The part is the middle of a small actuator's body. It surrounds the motor, gets rid of its heat and holds the driver board. Lengths count from its front joint, heights from the motor's axis.

Requirements:
- Fill the 15 mm between two housings. Both have a rebate 0.7 mm deep inside a 0.4 mm wall.
- Continue their outline: 10.8 x 13.2 mm, underside 5.4 mm below the axis, corners of 2.2 x 3.2 mm in arcs of R1.7 and R4.2.
- Motor can: 8.5 mm across, held elsewhere, losing about 1 W on average.
- Board: 7.2 mm wide, 0.9 mm thick with film, underside 4.75 mm above the axis, pushed in from the rear; 1 mm free above it.
- Three 0.25 mm wires pass lengthwise between can and board, up to 1.9 mm beside the axis.
- Four M1.2 tie screws pass 3.30 mm beside and 3.79 mm above and below the axis.
- Carry 100 N along the axis, both ways.
- Yearly number: 1,500.

Heat and thin walls decide this piece. Aluminium 6061-T6 conducts well and can be milled to 0.4 mm walls. The 8.8 mm bore leaves a 0.15 mm gap round the can, which heat paste fills.

A slitting saw cuts six grooves round the outside, 1 mm wide, 0.6 mm deep, at 2 mm pitch. They add about 200 mm² to some 650 mm² of side surface. How much cooler the motor runs in still air has to be tested. Under the grooves 0.4 mm of wall remains at the sides, and 0.32 mm at the lower tie screws, so I go no deeper.

The board's channel and four open screw slots are broached straight through. The board enters from the rear, so its two grooves are countersunk there to 1.45 mm. Both neighbours have rebates, so each end gets a 0.6 mm tongue.

CAD program (CadQuery, mm):

```python
"""Motor housing."""

import cadquery as cq

PLAY = 0.04  # running and pilot fits, off the shaft
LEAD_IN, FINE_LEAD = 0.3, 0.15  # lead-in chamfers: outside the tongues, and at the bore's front mouth
AXIS_H = 5.4  # axis above the underside
BODY_W, BODY_H = 10.8, 13.2
CORNER_W, CORNER_H = 2.2, 3.2  # each corner of the body is two tangent arcs
CORNER_R, FLANK_R = 1.7, 4.2
RIBBED_L = 15
GROOVES, GROOVE_W, GROOVE_DEEP, GROOVE_PITCH, RIB_R = 6, 1, 0.6, 2, 0.3
GROOVE_FIRST = (RIBBED_L - (GROOVES - 1) * GROOVE_PITCH - GROOVE_W) / 2
SEAM = 0.1  # broken edges where two housings meet
TIE_CIRCLE, TIE_ANGLE = 10.05, 49
TIE_HOLE = 1.3
REBATE_WALL = 0.4
TONGUE_L = 0.6
DRIVE_D = 8.8  # the motor hangs clear in this bore; heat paste fills the gap round the can
THROAT_W, LEDGE_UP = 6, 4.75  # board channel
GUIDE_W, GUIDE_UP, GUIDE_MOUTH = 7.4, 5.8, 1.45  # grooves for the board's edges, countersunk at the rear
GUIDES = [(side * (GUIDE_W - GUIDE_UP + LEDGE_UP) / 2, (LEDGE_UP + GUIDE_UP) / 2) for side in (1, -1)]
CHANNEL_W, CHANNEL_UP = 6.6, 6.8


def body_corner(inset=0):
    """The body's upper right corner about the middle of its section: top end, junction of the two arcs, side end."""
    x, y = BODY_W / 2, BODY_H / 2
    small, large = cq.Vector(x - CORNER_W, y - CORNER_R), cq.Vector(x - FLANK_R, y - CORNER_H)
    junction = small + (small - large).normalized() * (CORNER_R - inset)
    return (small.x, y - inset), (junction.x, junction.y), (x - inset, large.y)


def body_section(inset=0):
    (tx, ty), (jx, jy), (sx, sy) = body_corner(inset)
    corner_r, flank_r = CORNER_R - inset, FLANK_R - inset
    return (
        cq.Workplane("XY", origin=(0, BODY_H / 2 - AXIS_H, 0))
        .moveTo(-tx, ty)
        .lineTo(tx, ty)
        .radiusArc((jx, jy), corner_r)
        .radiusArc((sx, sy), flank_r)
        .lineTo(sx, -sy)
        .radiusArc((jx, -jy), flank_r)
        .radiusArc((tx, -ty), corner_r)
        .lineTo(-tx, -ty)
        .radiusArc((-jx, -jy), corner_r)
        .radiusArc((-sx, -sy), flank_r)
        .lineTo(-sx, sy)
        .radiusArc((-jx, jy), flank_r)
        .radiusArc((-tx, ty), corner_r)
        .close()
    )


def channel_outline():
    """The board channel above the drive's bore, with a groove for each edge of the board."""
    right = [(THROAT_W / 2, 0), (THROAT_W / 2, LEDGE_UP), (GUIDE_W / 2, LEDGE_UP), (GUIDE_W / 2, GUIDE_UP),
             (CHANNEL_W / 2, GUIDE_UP), (CHANNEL_W / 2, CHANNEL_UP)]
    return right + [(-x, y) for x, y in reversed(right)]


def drive_room():
    """The drive's bore, the board channel and four open slots for the tie screws."""
    length = RIBBED_L + TONGUE_L
    room = cq.Workplane("XY").circle(DRIVE_D / 2).extrude(length, both=True)
    room = room.union(cq.Workplane("XY").polyline(channel_outline()).close().extrude(length, both=True))
    for angle in (TIE_ANGLE, -TIE_ANGLE):
        room = room.union(
            cq.Workplane("XY").slot2D(TIE_CIRCLE + TIE_HOLE, TIE_HOLE, angle).extrude(length, both=True)
        )
    return room


def tongue_section():
    return body_section(REBATE_WALL + PLAY / 2)


def lead_in(d, size):
    """The chamfer at the mouth of a bore that goes from z = 0 toward +z."""
    return cq.Workplane(obj=cq.Solid.makeCone(d / 2 + size, d / 2 - size, 2 * size))


def tongue():
    """The tongue on a housing's face at z = 0, toward -z."""
    return tongue_section().extrude(-TONGUE_L).faces("<Z").edges().chamfer(LEAD_IN)


housing = body_section().extrude(RIBBED_L)
groove = (
    cq.Workplane("XY")
    .rect(2 * BODY_H, 2 * BODY_H)
    .extrude(GROOVE_W)
    .cut(body_section(GROOVE_DEEP).extrude(GROOVE_W))
)
for k in range(GROOVES):
    housing = housing.cut(groove.translate((0, 0, GROOVE_FIRST + k * GROOVE_PITCH)))
flanks = housing.faces("|Z and (not <Z) and (not >Z)").vals()
housing = housing.newObject([edge for face in flanks for edge in face.outerWire().Edges()]).fillet(RIB_R)
housing = housing.faces("<Z or >Z").edges().chamfer(SEAM)
housing = housing.union(tongue()).union(tongue().mirror("XY", (0, 0, RIBBED_L / 2)))
housing = housing.cut(drive_room())
housing = housing.cut(lead_in(DRIVE_D, FINE_LEAD).translate((0, 0, -TONGUE_L)))
for x, y in GUIDES:
    housing = housing.cut(
        cq.Workplane(
            obj=cq.Solid.makeCone(
                GUIDE_MOUTH / 2, 0, GUIDE_MOUTH / 2,
                cq.Vector(x, y, RIBBED_L + TONGUE_L), cq.Vector(0, 0, -1),
            )
        )
    )

result = housing
```
